Design the rail under a quadcopter that a 530 g battery pack slides onto from the front. The datum is on the underside of the hull's 2 mm bottom plate, below the front M3 insert; aft and down are positive. More inserts lie at 46, 92 and 164. At 46 and 164 both edges of the plate have a notch for a plunger's back, 7 mm long and cut in to 12.8 mm from the middle. The pack's channel runs from -15 to 172. It is 9.6 mm wide at its lips, widens at 45 degrees from 2.7 to 4.9 down, and has its 14 mm wide floor at 6. The lips' tops lie 2.3 down, and over the channel's last 12 mm the lips flare to 13.6 mm apart. Beside it the pack has round shoulders of 12.5 mm radius, centred 11.1 mm out and 18.5 down. A latch tooth on the pack's left, 23.9 to 27.3 mm out, needs a catch. Its face is an arc of 21.9 mm radius about a pin at 179 aft and 11.8 down, and it reaches up to 0.8. It pulls forward with 22 N. Thrust adds at most 33 N downward. The pack mustn't rattle at 2 g. Outdoors; 150 a year.

A 45-degree dovetail centres the pack as it hangs. I leave 0.4 mm at the sides and 0.7 mm below for scatter between prints, and let springs remove the play. Wings at 46 and 164 mm hold four bought ball plungers, tilted 15 degrees onto the pack's shoulders. At 4.2 N each they press down with 16 N, three times the pack's weight. Their backs stand 0.6 mm above the mounting face, in the plate's notches.

The nose narrows over its first 17.5 mm, so a pack offered slightly low or aside still finds its way.

On the left a keeper reaches 26.7 mm out. Its rear face follows the tooth's arc, so a pull doesn't turn the latch. The contact is about 2.8 x 4.2 mm, which 22 N load with 1.9 MPa. A ramp in front pushes the tooth down on the way in.

It is solid ASA, printed on its mounting face, so that the keeper's load runs along the layers. Four countersunk M3 screws hold it, with their heads sunk into its underside.

CAD program (build123d, mm):

```python
"""Rail. x is left, y aft and z up; the brief's datum is at (0, -84, -2)."""

import math
from build123d import *

SIDES = (-1, 1)
SUB = Mode.SUBTRACT
DOWN = (0, 0, -1)
AFT = (0, 1, 0)
M3_CLEAR = 3.4
GLUE_GAP = 0.1
PLATE_T = 2
RAIL_SCREWS = [(0, y) for y in (-84, -38, 8, 80)]
RAIL, RAIL_Y = [(4.4, -PLATE_T), (4.4, -4.3), (6.6, -6.5), (6.6, -7.3)], (-96.5, 86)
RAIL_NOSE, RAIL_RAMP = [(3.2, -PLATE_T), (3.2, -6.4), (3.9, -7.1), (3.9, -7.3)], 17.5    # its flanks lift a pack that comes 2.2 low, and centre one that comes 2 aside
WING_ROOT = [(4, -PLATE_T), (4, -3.7), (10, -3.7)]                      # passes over the pack's lip
SEAT_YS, SEAT_L, SEAT_TILT = (RAIL_SCREWS[1][1], RAIL_SCREWS[3][1]), 12, 15
PLUNGER_D = 5
PLUNGER_L = 6
PLUNGER_COLLAR = (5.6, 1)
PLUNGER_STROKE = 1
PLUNGER_SET = 0.35
KEEPER, KEEPER_Y = [*WING_ROOT, (12, -5.5), (19, -7), (26.7, -7), (26.7, -3.5), (25.2, -PLATE_T)], (43, 59, 67)
CELL_Z = -20.5
LOBE_X = 11.1
LOBE_R = 12.5
COLLAR_Y = 88
LATCH_PIVOT = (95, -13.8)
CATCH = (75, -5)
CATCH_R = math.dist(CATCH, LATCH_PIVOT)


def mirrored(half):
    """A closed outline from its +x half."""
    return [*half, *((-x, y) for x, y in reversed(half) if x)]


def on_side(side, points):
    return [(side * x, y) for x, y in points]


def across(y):
    """The cross section at y: sketch x is x, sketch y is z, and the normal points forward."""
    return Plane.XZ.offset(-y)


def outline(plane, points, radius=0):
    with BuildSketch(plane) as sketch:
        Polygon(*points, align=None)
        if radius:
            fillet(sketch.vertices(), radius)
    return sketch.sketch


def seat(at, outward):
    """Place of a screw, insert or hole on a face."""
    return Location(Plane(at, z_dir=outward))


def holes(seats, d, depth):
    with Locations(*seats):
        Cylinder(d / 2, depth, align=(Align.CENTER, Align.CENTER, Align.MAX), mode=SUB)


def seats(points, z, outward):
    return [seat((x, y, z), outward) for x, y in points]


def on_lobe(out, along):
    """A point of the cross section at the pack's seat: out from the left lobe, and outward along its tangent."""
    sin, cos = math.sin(math.radians(SEAT_TILT)), math.cos(math.radians(SEAT_TILT))
    return LOBE_X + (LOBE_R + out) * sin + along * cos, CELL_Z + (LOBE_R + out) * cos - along * sin


PLUNGER_OUT = PLUNGER_COLLAR[1] + PLUNGER_STROKE - PLUNGER_SET      # from the wing to the lobe
PLUNGERS = [seat((s * x, y, z), Vector(DOWN).rotate(Axis.Y, s * SEAT_TILT)) for x, z in [on_lobe(PLUNGER_OUT, 0)] for y in SEAT_YS for s in SIDES]

# male dovetail with a ramped nose, two seats for the pack, and the latch's keeper on its left
(root, tip, toe), (y0, y1), foot = KEEPER_Y, RAIL_Y, RAIL[-1][1]
(x0, web), (x1, low) = KEEPER[1], KEEPER[-3]
with BuildPart() as part:
    extrude(outline(across(root), KEEPER), COLLAR_Y - root, dir=AFT)
    extrude(outline(Plane.XY, [(x0, root), (x1, tip), (x1, root)]), 10, dir=DOWN, mode=SUB)
    extrude(outline(Plane.YZ, [(root, web), (tip, web), (toe, low), (root, low)]), x1, dir=(1, 0, 0), mode=SUB)
    holes([seat((x1, *LATCH_PIVOT), (1, 0, 0))], 2 * CATCH_R, x1)
    # seats: a wing for a plunger on each side
    wing = [*WING_ROOT, on_lobe(PLUNGER_OUT, -3.6), on_lobe(PLUNGER_OUT, 4.3), (20.5, -PLATE_T)]
    for y in SEAT_YS:
        for s in SIDES:
            extrude(outline(across(y - SEAT_L / 2), on_side(s, wing)), SEAT_L, dir=AFT)
    holes(PLUNGERS, PLUNGER_D + GLUE_GAP, 2 * PLUNGER_L)
    # dovetail
    loft([outline(across(y0), mirrored(RAIL_NOSE)), outline(across(y0 + RAIL_RAMP), mirrored(RAIL))], ruled=True)
    extrude(outline(across(y0 + RAIL_RAMP), mirrored(RAIL)), y1 - y0 - RAIL_RAMP, dir=AFT)
    extrude(outline(Plane.YZ, [(y0, foot + 1.5), (y0 + 4, foot), (y0, foot)]), 7, both=True, mode=SUB)
    with Locations(*seats(RAIL_SCREWS, foot, DOWN)):
        CounterSinkHole(M3_CLEAR / 2, 3.56, counter_sink_angle=90)

result = part.part
```
